- Datum: plane 2 mm in front of a robot's shock sensor, on the torch axis; z forward, mm.
- The piece carries a welding torch on the sensor's moving nose, and nothing else may hold the torch.
- Nose: Ø46, ends at z 16, bore Ø30. It has a Ø4 dowel hole at radius 19 and, opposite that, a small flat, 22 from the axis at z 9.
- Torch neck: steel shank Ø22, 22 long, with a collar that seats at z 59. A key 4 wide, on the same side as the nose's dowel, reaches 12.6 from the axis; opposite is a flat, 10 from the axis.
- Between them sits an insulating sleeve, Ø29.8 × 20.9.
- The nose tips 6° in a crash at about 30 N and returns. The torch must come back to the same angle.
- Hot, with spatter. A worn neck is changed with hand tools. 400 a year.

All the seats lie on one axis, so the holder is turned from bar. Aluminium 6061-T6 keeps the load on the sensor's springs small, and anodising protects it near the arc.

Three bores follow each other: 46 mm for the nose, 30 for the sleeve and 22 for the shank. The step at 16 mm stops the nose and holds the dowel that sets the angle. A broached keyway does the same for the neck, so a new neck points where the old one did.

Three M6 set screws come from one side. One presses on the nose's flat. Two, at 42 and 52 mm, press on the shank's flat opposite the key. A hexagon key is the only tool that the holder needs.

Outside, the holder is 72 mm wide at the back and tapers to 48 at the front. That leaves 13 mm of wall round the shank, enough thread for the screws.

The model, in CadQuery:

```python
"""Torch holder."""

import math
import cadquery as cq

EDGE = 1
NOSE_D = 46
NOSE_BORE = 30
NOSE_PIN = (19, 0)
HOLDER_L = 59
SOCKET_L = 16
SLEEVE_L = 21
SHANK_D = 22
NECK_KEY = (4, 12.8)
LOCK_SCREW = 9
SHANK_SCREWS = (42, 52)

BASE_R, BASE_L, TOP_R = 36, 14, 24
SHANK_Z = SOCKET_L + SLEEVE_L
slant = math.atan2(BASE_R - TOP_R, HOLDER_L - BASE_L)

# The section (radius, z), with its square outer corners chamfered
section = [
    (BASE_R - EDGE, 0),
    (BASE_R, EDGE),
    (BASE_R, BASE_L),
    (TOP_R + EDGE * math.sin(slant), HOLDER_L - EDGE * math.cos(slant)),
    (TOP_R - EDGE, HOLDER_L),
    (SHANK_D / 2 + EDGE, HOLDER_L),
    (SHANK_D / 2, HOLDER_L - EDGE),
    (SHANK_D / 2, SHANK_Z + EDGE),
    (SHANK_D / 2 + EDGE, SHANK_Z),
    (NOSE_BORE / 2, SHANK_Z),
    (NOSE_BORE / 2, SOCKET_L + EDGE),
    (NOSE_BORE / 2 + EDGE, SOCKET_L),
    (NOSE_D / 2, SOCKET_L),
    (NOSE_D / 2, EDGE),
    (NOSE_D / 2 + EDGE, 0),
]
holder = cq.Workplane("XZ").polyline(section).close().revolve(360, (0, 0), (0, 1))

# dowel
holder = holder.cut(cq.Workplane("XY", origin=(0, 0, SOCKET_L - 0.5)).center(*NOSE_PIN).circle(4 / 2).extrude(7.5))

# set screws and lock screw
screws = [(0, z) for z in (*SHANK_SCREWS, LOCK_SCREW)]
holder = holder.cut(cq.Workplane("YZ").pushPoints(screws).circle(6 / 2).extrude(-(BASE_R + 1)))

# neck key
holder = holder.cut(
    cq.Workplane("XY", origin=(0, 0, SOCKET_L))
    .box(NECK_KEY[1], NECK_KEY[0], HOLDER_L + 1 - SOCKET_L, centered=(False, True, False))
)

result = holder
```
